This is the handle by which a crawler is carried and hung on a hook. It folds fore and aft about a level axis. Measure from that axis, at the crawler's centreline.

1. At each side an M6 bolt holds it between nylon washers. The inner washers are 1.6 mm thick and lie against plates whose outer faces are 60 mm from the centreline.
2. It swings over a cover whose front upper corner is 88.5 mm ahead and 21 mm up.
3. Folded forward, it rests on a ledge 18.5 mm up, which spans 88.5 to 97 mm ahead. A camera stand begins 98 mm ahead and is 32 mm high.
4. Folded aft, it rests on a button's bezel 29 mm up, from 84.5 to 106.5 mm behind.
5. It lifts 108 N at the middle of the grip.
6. It must stay where it is put, by friction at the washers, and live in dirty water.

We make 200 crawlers a year.

The swing leaves a narrow band for the crossbar. The cover's corner is √(88.5² + 21²) = 91 mm from the axis, and the camera stand is 98 mm ahead. A flat strip fits: its inner face runs at 95 mm and its outer at 98 mm. Folded forward at about 16°, its foremost edge is 96.3 mm ahead and clears the stand by 1.7 mm.

I laser-cut it from 3 mm stainless 304, 15 mm wide, and bend it twice with a 4 mm inner radius. The legs stand 123.2 mm apart inside, just the plates plus two washers, so the bolts can clamp them for friction.

Taken as a simply supported bar with rounded edges, the grip sees 108 x 126.2 / 4 / 22.2 = 153 MPa. That is below the yield of about 205 MPa, and the stiff corners lower it. By the same sum a 2 mm strip reaches about 345 MPa.

The leg ends are rounded about 6.3 mm pivot holes, so no corner swings out below the axis.

The strip's edges are rounded to 0.5 mm while it is still flat, along the grip, down the legs and round their ends. Left square, laser-cut edges would bite into a hand that lifts 108 N. The rounding adds only 2 MPa to the stress in the grip.

The model, in CadQuery:

```python
"""Bail. Upright; the pivot is y."""

import cadquery as cq

INNER_W = 95
PLATE_T = 10
INNER_Y = INNER_W / 2
OUTER_Y = INNER_Y + PLATE_T
BAIL_L = 98
BAIL_W = 15
BAIL_T = 3
BAIL_BEND_R = 4
BAIL_EDGE_R = 0.5  # for the hand that lifts it
LUG_T = 2.5
WASHER_T = 1.6
BAIL_Y = OUTER_Y + LUG_T + WASHER_T  # the bail's inner faces


def arch(half_width, top, radius):
    """A block over the pivot, wider and deeper than the bail, with its two upper corners rounded."""
    return (
        cq.Workplane("XY", origin=(0, 0, -BAIL_W))
        .box(2 * BAIL_W, 2 * half_width, top + BAIL_W, centered=(True, True, False))
        .edges("|X and >Z")
        .fillet(radius)
    )


# the bail seen along the pivot, running on past its top
side = (
    cq.Workplane("XZ")
    .moveTo(-BAIL_W / 2, 0)
    .threePointArc((0, -BAIL_W / 2), (BAIL_W / 2, 0))
    .lineTo(BAIL_W / 2, BAIL_L + BAIL_W)
    .lineTo(-BAIL_W / 2, BAIL_L + BAIL_W)
    .close()
    .moveTo(0, 0)
    .circle(3.15)
    .extrude(2 * BAIL_Y, both=True)
)

bail = (
    arch(BAIL_Y + BAIL_T, BAIL_L, BAIL_BEND_R + BAIL_T)
    .cut(arch(BAIL_Y, BAIL_L - BAIL_T, BAIL_BEND_R))
    .intersect(side)
    .edges("|Y")
    .filter(lambda e: e.Center().z > BAIL_L / 2)
    .fillet(BAIL_EDGE_R)  # it runs on down the legs and round their ends
)

result = bail
```
